- A short shaft in a robot's wrist that takes the drive from a bevel gear to the input gear of the last reducer.
- All positions run along the shaft from the point where the bevel axes cross.
- Bevel gear: 20 mm bore, made 19.96 mm for a press fit, from 18.4 to 35 mm, with a 1 mm shim behind it.
- Two 6004 bearings (20 × 42 × 12 mm): 36 to 48 mm and 72 to 84 mm.
- Reducer input gear: 12 mm bore, made 11.98 mm for a press fit, from 93 to 119 mm.
- Both gears have keyways for 4 mm keys and must not creep along the shaft.
- 9.4 Nm at peak, in both directions, at 4,350 rpm.
- Runs in gear oil. 1,000 a year.

Everything on this shaft is pushed on from one end or the other, so it needs a high middle and falling steps. A 25 mm collar from 48 to 72 mm parts the two bearings. The journals beside it are 20.01 mm, tight in the inner rings. At 93 mm the shaft drops to 12.01 mm, and that step locates the reducer's gear.

It is turned from 42CrMo4 and ends flush with both gears, 100.6 mm long. The gears sit 0.05 and 0.03 mm tight on it, and that grip keeps them from creeping. An M5 thread in each end takes a screw and washer as a catch only: on a flush end the washer lands on the shaft and can't clamp the gear. The bevel gear's washer is 25 mm across, to reach past the 20 mm shaft.

Each gear has a 12 mm long key seat, 2.5 mm deep. The weakest place is the thin end, with its key seat and screw hole. Counted as a 9.5 mm round with a 5 mm bore, it sees about 60 MPa at 9.4 Nm, which leaves ample room for reversals.

The part in build123d (millimetres):

```python
"""A6 pinion shaft."""

import math
from functools import cache
from typing import NamedTuple
from build123d import *

STOCK = 3
TIGHT = 0.01
LEAD = 0.8
KEY_TIGHT = 0.02  # a key seat is P9
PITCH = {3: 0.5, 4: 0.7, 5: 0.8, 6: 1, 8: 1.25, 10: 1.5, 12: 1.75, 16: 2, 20: 2.5}
CLEARANCE = {3: 3.4, 4: 4.5, 5: 5.5, 6: 6.6, 8: 9, 10: 11, 12: 13.5, 16: 17.5, 20: 22}
DRILL_POINT = 140
WASHER_T = 1.2  # M5 washers: 25 mm across at the bevel gear, 15 mm (DIN 9021) at the reducer's gear
KEY = 4
KEY_LENGTH = 12
KEY_DEPTH = 2.5
BEARINGS = {"6800": (10, 19, 5), "6001": (12, 28, 8), "6904": (20, 37, 9), "6004": (20, 42, 12), "6204": (20, 47, 14), "6805": (25, 37, 7), "6807": (35, 47, 7),
            "6909": (45, 68, 12), "6810": (50, 65, 7), "16010": (50, 80, 10), "6815": (75, 95, 10)}  # bore, outside, width
LOBES = (0, 120, 240)
SWING_BACK = -60
A6_FACE = 148
TRUNNION_T = 17
SHAFT_D = 12
SLEEVE_D = 20
SLEEVE_COLLAR = 25
SMALL_BACK = 36
PINION_FACE = 78
PINION_FLANGE_T = 6
NOTCH_DEPTH = 2


def level(z, x=0, y=0, way=1):
    return Plane((x, y, z), x_dir=(1, 0, 0), z_dir=(0, 0, way)).location


def along(x, y=0, z=0, way=1):
    return Plane((x, y, z), x_dir=(0, 1, 0), z_dir=(way, 0, 0)).location


def under(z):
    return level(z, way=-1)


def turn(angle):
    return Rot(0, 0, angle)


def polar(r, angle):
    return r * math.cos(math.radians(angle)), r * math.sin(math.radians(angle))


def circle_of(d, count, start=0):
    return tuple(polar(d / 2, start + 360 * k / count) for k in range(count))


def groups_of(r, *angles):
    """Three equal groups of holes, one over each post of a reducer's carrier."""
    return tuple(polar(r, lobe + a) for lobe in LOBES for a in angles)


def rounded_box(x0, x1, y0, y1, r):
    return [(x1 - r, y0 + r, r), (x1 - r, y1 - r, r), (x0 + r, y1 - r, r), (x0 + r, y0 + r, r)]


CENTRE = ((0, 0),)
HERE = Location()


class Seat(NamedTuple):
    """A round machined face or bore: its floor lies at `at`; `core` is the diameter that is open before."""
    name: str
    at: Location
    d: float
    height: float
    core: float = 0
    fit: bool = False


class Flat(NamedTuple):
    """A machined pad, w along x and h along y."""
    name: str
    at: Location
    w: float
    h: float
    height: float
    corner: float = 6


class Notch(NamedTuple):
    """A 90 degree V groove along x, down from `at`."""
    name: str
    at: Location
    length: float


class Holes(NamedTuple):
    """Holes down from `at`; kind is drill, ream, tap or spot (flat bottom)."""
    name: str
    at: Location
    points: tuple
    d: float
    depth: float
    kind: str = "drill"
    fine: float = 0

    @property
    def pitch(self):
        return self.fine or PITCH[self.d]

    @property
    def drilled(self):
        """Diameter and depth of the drill."""
        if self.kind == "tap":
            return round(self.d - self.pitch, 1), self.depth + 2 * self.pitch
        return (self.d - 0.25, self.depth + 1) if self.kind == "ream" else (self.d, self.depth)


class Bolts(NamedTuple):
    """A set of screws: their heads bear at `at`, and they pass `grip` before their thread."""
    name: str
    at: Location
    points: tuple
    size: int
    length: int
    grip: float
    standard: str = "ISO4762"

    def on(self, place):
        return self._replace(at=place * self.at)

    def clear(self):
        return Holes(self.name, self.at, self.points, CLEARANCE[self.size], self.grip + 0.5)

    def clear_from_behind(self):
        return Holes(self.name, self.at * under(-self.grip), tuple((x, -y) for x, y in self.points), CLEARANCE[self.size], self.grip + STOCK + 1)

    def sunk(self, d, depth):
        return Holes(self.name, self.at * level(depth), self.points, d, depth, "spot")

    def tapped(self, depth=0):
        return Holes(self.name, self.at * level(-self.grip), self.points, self.size, depth or self.length - self.grip + 2 * PITCH[self.size], "tap")

    def places(self, z=0):
        return [self.at * Pos(x, y, z) for x, y in self.points]


class Reducer(NamedTuple):
    """A two-stage cycloidal unit, along z from its carrier's face."""
    label: str
    kg: float
    ratio: int
    hub: float
    race: float  # radial height of the main bearings
    neck: tuple  # diameter, start
    flange: tuple  # diameter, from, to
    spigot: tuple  # diameter, end
    stack: float  # length of the carrier
    spur: float  # end of the first stage
    crank: tuple  # radius of the three cranks, their diameter
    pinion: float
    dowel: int
    case_bolts: Bolts
    carrier_bolts: tuple


TWIST = Reducer("cycloidal reducer 245 Nm 81:1", 3.8, 81, 94, 5, (112, 5), (146, 12, 28), (112, 46), 46, 55, (27, 11), 22, 6,
                Bolts("A6 case screws", under(12), circle_of(126, 16, 11.25), 5, 25, 16),
                (Bolts("flange screws", under(-14), groups_of(39, -20, 0, 20), 6, 25, 14),))


def outline(circles, inset=0):
    """The line that runs anticlockwise round circles (x, y, r) like a belt; a negative radius is a hollow."""
    circles = [(x, y, r - inset) for x, y, r in circles]
    following = circles[1:] + circles[:1]
    normals = [math.atan2(b[1] - a[1], b[0] - a[0]) - math.acos((a[2] - b[2]) / math.dist(a[:2], b[:2])) for a, b in zip(circles, following)]
    point = lambda c, a: (c[0] + c[2] * math.cos(a), c[1] + c[2] * math.sin(a), 0)
    edges = []
    for k, (circle, after) in enumerate(zip(circles, following)):
        start, end = normals[k - 1], normals[k]
        sweep = (end - start) % math.tau if circle[2] > 0 else -((start - end) % math.tau)
        edges += [Edge.make_three_point_arc(point(circle, start), point(circle, start + sweep / 2), point(circle, end)), Edge.make_line(point(circle, end), point(after, end))]
    return Wire(edges)


def profile(points, plane=Plane.XY):
    """A sketch through corners (u, v), or (u, v, radius) where they are rounded."""
    with BuildSketch(plane) as sketch:
        with BuildLine():
            Polyline(*[p[:2] for p in points], close=True)
        make_face()
        for u, v, radius in (p for p in points if len(p) == 3):
            fillet(sketch.vertices().sort_by_distance((u, v, 0))[0], radius)
    return sketch.sketch


def turned(points, at=HERE):
    """A body of revolution about z through corners (r, z)."""
    with BuildPart() as body:
        revolve(profile(points, Plane.XZ), Axis.Z)
    return at * body.part.solid()


def prism(shape, z0, z1, at=HERE):
    face = Face(outline(shape)) if isinstance(shape, list) else shape.face()
    return at * Pos(0, 0, z0) * Solid.extrude(face, (0, 0, z1 - z0))


def chips(cut):
    """The solids that one cut takes away."""
    if isinstance(cut, Flat):
        return [prism(rounded_box(-cut.w / 2, cut.w / 2, -cut.h / 2, cut.h / 2, cut.corner), 0, cut.height, cut.at)]
    if isinstance(cut, Notch):
        vee = [(0, -NOTCH_DEPTH), (NOTCH_DEPTH + 1, 1), (-NOTCH_DEPTH - 1, 1)]
        end = Pos(cut.length / 2, 0) * turn(-90) * Solid.revolve(profile([*vee[:2], (0, 1)], Plane.XZ).face(), 180, Axis.Z)
        return [cut.at * prism(profile(vee), -cut.length / 2, cut.length / 2, along(0)).fuse(end, turn(180) * end, glue=True)]
    if isinstance(cut, Seat):
        r, h = cut.d / 2, cut.height
        mouth = [(r, h - LEAD), (r + LEAD, h)] if cut.fit else [(r, h)]
        return [turned([(0, 0), (r, 0), *mouth, (0, h)], cut.at)]
    d, depth = cut.drilled
    tip = 0 if cut.kind == "spot" else d / 2 / math.tan(math.radians(DRILL_POINT / 2))
    step = [(d / 2, -cut.depth), (cut.d / 2, -cut.depth)] if d < cut.d else []
    hole = turned([(0, -depth - tip), (d / 2, -depth), *step, (cut.d / 2, 0), (0, 0)])
    return [cut.at * Pos(x, y) * hole for x, y in cut.points]


def machine(*cuts):
    """Takes seats, flats and notches, and then the holes, out of the piece that is being built."""
    for drilled in (False, True):
        solids = [solid for cut in cuts if isinstance(cut, Holes) == drilled for solid in chips(cut)]
        if solids:
            add(solids, mode=Mode.SUBTRACT)


def key_place(d, z):
    """The floor of a key seat on the +x side of a shaft along z."""
    return along(d / 2 - KEY_DEPTH, z=z) * turn(90)


def key_seat(d, z, length=KEY_LENGTH):
    add(key_place(d, z) * make_key(length, KEY_TIGHT), mode=Mode.SUBTRACT)


def spindle_of(outside, inside=()):
    return turned([*outside, *(inside[::-1] or [(0, outside[-1][1]), (0, outside[0][1])])])


def stepped(start, *steps, inside=False, chamfer=0.5):
    """The line of a shaft or bore from z = start through steps (diameter, to z), with a lead-in at both ends."""
    line, c = [], chamfer if inside else -chamfer
    for d, end in steps:
        line += [(d / 2, start), (d / 2, end)]
        start = end
    (r0, z0), (r1, z1) = line[0], line[-1]
    return [(r0 + c, z0), (r0, z0 + chamfer), *line[1:-1], (r1, z1 - chamfer), (r1 + c, z1)]


BEVEL_KEY = 27
SUN_LENGTH = 26
SLEEVE_SHOULDERS = (SMALL_BACK + BEARINGS["6004"][2], TRUNNION_T - SWING_BACK - BEARINGS["6204"][2])
PINION_ENDS = (18.4, A6_FACE - TWIST.spur + SUN_LENGTH)  # flush with its two gears
PINION_SHOULDERS = (SLEEVE_SHOULDERS[0], PINION_FACE + PINION_FLANGE_T - BEARINGS["6004"][2])
PINION_LINE = stepped(PINION_ENDS[0], (SLEEVE_D + TIGHT, PINION_SHOULDERS[0]), (SLEEVE_COLLAR, PINION_SHOULDERS[1]), (SLEEVE_D + TIGHT, A6_FACE - TWIST.spur), (SHAFT_D + TIGHT, PINION_ENDS[1]))
PINION_BOLTS = [Bolts("gear screw", end * level(WASHER_T), CENTRE, 5, 8, WASHER_T, "ISO7380") for end in (under(PINION_ENDS[0]), level(PINION_ENDS[1]))]  # each is a catch for its pressed-on gear
PINION_SEATS = [(SLEEVE_D, BEVEL_KEY), (SHAFT_D, PINION_ENDS[1] - SUN_LENGTH / 2)]


@cache
def make_key(length, less=0):
    with BuildPart() as key:
        with BuildSketch():
            SlotOverall(length - less, KEY - less)
        extrude(amount=KEY)
    return key.part


lines = [PINION_LINE]
keys = PINION_SEATS
cuts = [bolt.tapped() for bolt in PINION_BOLTS]

with BuildPart() as shaft:
    add(spindle_of(*lines))
    for seat in keys:
        key_seat(*seat)
    machine(*cuts)

result = shaft.part
```
